- Shows from a few metres whether a valve is open or shut. It turns with the actuator's shaft, on top of the housing.
- Datum: housing top, shaft axis, mm.
- Shaft: Ø17, top at z 20, two flats 12 apart from z 9 up. A screw in its end clamps the part down, on a flat seat of at least Ø20.5.
- Washers and a circlip round the shaft: radius 15.5, up to z 3.2. Cover them.
- Four clip-on colour markers, 90 degrees apart, about 8 wide. Each lies over the top from radius 14.5 outward, grips a 1.7 thick wall whose inside is 17.45 from the axis at the foot, and hooks 0.6 under it, 1.5 above the rim.
- Keep within Ø70, clear of screws in the housing top.
- Outdoors, -20 to 80 °C; 10,000 a year.

A hollow drum does both jobs: it shows the markers from the side and above, and it hides the circlip. I mould it in black ABS so that coloured markers stand out, with 2.2 mm walls and a little draft.

It is Ø41.5 and starts 1.2 mm above the housing, so it never rubs. Inside, a socket fits the shaft's flats with 0.2 mm of room at its mouth and 0.1 at the top. It rests on the steps where the flats begin, and the screw clamps it down on them. The top is flat out to Ø21.5 for the screw's head.

The four marker seats are alike, so the colours can change places. At each one the hollow has a flat wall for the clip to grip, and the rim is notched 1.6 mm high for its hook. The top edge is rounded to 2.5 mm, because a hand can touch the drum while it turns.

CAD program (CadQuery, mm):

```python
"""Indicator. Z runs up the shaft's axis; the housing's top is at z = 100."""

from math import radians, tan
import cadquery as cq

SHAFT = 17
FLATS = 12
FLATS_Z = 109
DRUM, DRUM_Z, DRUM_CROWN, DRUM_EDGE, DRUM_WALL, DRUM_DRAFT = 41.5, (101.2, 119.7), 0.8, 2.5, 2.2, 0.7
MARKER_WIDTH, MARKER_REACH = 8, 14.5
MARKER_WALL, MARKER_TONGUE, MARKER_BARB, MARKER_PLAY = 1.3, 14, (0.6, 1.5), 0.1  # the markers clip on, so that they can be swapped
MARKER_SEAT, MARKER_PINCH = (17.45, 19.15), 0.04  # inside and outside of the wall that a marker straddles, at the rim
DOME_SCREW = 20.5


def slope(angle):
    return tan(radians(angle))


def drum_outside():
    bottom, top = DRUM_Z
    shoulder = (DRUM / 2 - (top - bottom) * slope(DRUM_DRAFT), top)
    return (
        cq.Workplane("XZ")
        .polyline([(0, bottom), (DRUM / 2, bottom), shoulder, (DOME_SCREW / 2 + 0.5, top + DRUM_CROWN), (0, top + DRUM_CROWN)])
        .close()
        .revolve(360, (0, 0, 0), (0, 1, 0))
        .edges(cq.selectors.RadiusNthSelector(1))
        .fillet(DRUM_EDGE)
    )


def marker_section(play=0):
    """A marker's back as (radius, z): a long tongue pinches the drum's wall from inside, and a barb catches under it. With play, its seat."""
    bottom, top = DRUM_Z
    (inside, back), (barb, ledge) = MARKER_SEAT, MARKER_BARB
    lean, under = (top - bottom) * slope(DRUM_DRAFT), top - MARKER_WALL - play
    root = inside - lean - MARKER_PLAY + play
    tip, end = (root, top - 2 * DRUM_WALL) if play else (inside - lean + MARKER_TONGUE * slope(DRUM_DRAFT) + MARKER_PINCH, top - MARKER_TONGUE)
    tongue = [(root - MARKER_WALL - 2 * play, under), (tip - MARKER_WALL - 2 * play, end), (tip, end), (root, under)]
    return [(DRUM / 2 + 1, bottom), (DRUM / 2 + 1, top + 1), (MARKER_REACH - play, top + 1), (MARKER_REACH - play, under), *tongue, (back - lean - 0.8, under), (back - lean, under - 0.8),
            (back, bottom + ledge + play), (back - barb, bottom + ledge + play), (back - barb, bottom + ledge - 0.4), (back, bottom)]


def flatted_section(grow):
    """The shaft's end with its two flats, larger by grow."""
    return cq.Sketch().circle(SHAFT / 2 + grow).rect(FLATS + 2 * grow, DRUM, mode="i")


def drum_room():
    """The hollow of the indicator, with its socket for the shaft's flats."""
    bottom, top = DRUM_Z
    ceiling = top - DRUM_WALL - 0.3
    section = cq.Sketch().circle(DRUM / 2 - DRUM_WALL).rect(2 * MARKER_SEAT[0], 2 * MARKER_SEAT[0], mode="i")
    height = ceiling - FLATS_Z
    socket_wall = (
        cq.Workplane("XY", origin=(0, 0, FLATS_Z))
        .placeSketch(
            flatted_section(DRUM_WALL),
            flatted_section(DRUM_WALL + height * slope(DRUM_DRAFT)).moved(cq.Location(cq.Vector(0, 0, height))),
        )
        .loft()
    )
    socket = (
        cq.Workplane("XY", origin=(0, 0, FLATS_Z))
        .placeSketch(flatted_section(0.2))
        .extrude(top + DRUM_CROWN - FLATS_Z, taper=0.5)
    )
    barb_slots = (
        cq.Workplane("XY", origin=(0, 0, bottom))
        .polarArray(DRUM / 2 - DRUM_WALL, 0, 360, 4)
        .box(2 * DRUM_WALL + 1, MARKER_WIDTH + 2 * MARKER_PLAY, MARKER_BARB[1] + MARKER_PLAY, centered=(True, True, False))
    )
    return (
        cq.Workplane("XY", origin=(0, 0, bottom))
        .placeSketch(section)
        .extrude(ceiling - bottom, taper=DRUM_DRAFT)
        .cut(socket_wall)
        .edges(">Z")
        .fillet(0.7)
        .union(socket)
        .union(barb_slots)
    )


def marker_strip(play=0):
    """A marker before its face is rounded, or with play its seat; it narrows toward its foot."""
    bottom = DRUM_Z[0]
    head = (MARKER_WIDTH - 0.2 + 2 * play) / 2
    foot = head - DRUM / 2 * slope(DRUM_DRAFT)
    width = (
        cq.Workplane("YZ")
        .polyline([(-foot, bottom), (foot, bottom), (head, bottom + DRUM / 2), (-head, bottom + DRUM / 2)])
        .close()
        .extrude(DRUM)
    )
    return (
        cq.Workplane("XZ")
        .polyline(marker_section(play))
        .close()
        .extrude(MARKER_WIDTH / 2 + 0.5, both=True)
        .intersect(width)
    )


drum = drum_outside().cut(drum_room())
seat = marker_strip(play=MARKER_PLAY)
for angle in (0, 90, 180, 270):
    drum = drum.cut(seat.rotate((0, 0, 0), (0, 0, 1), angle))

result = drum
```
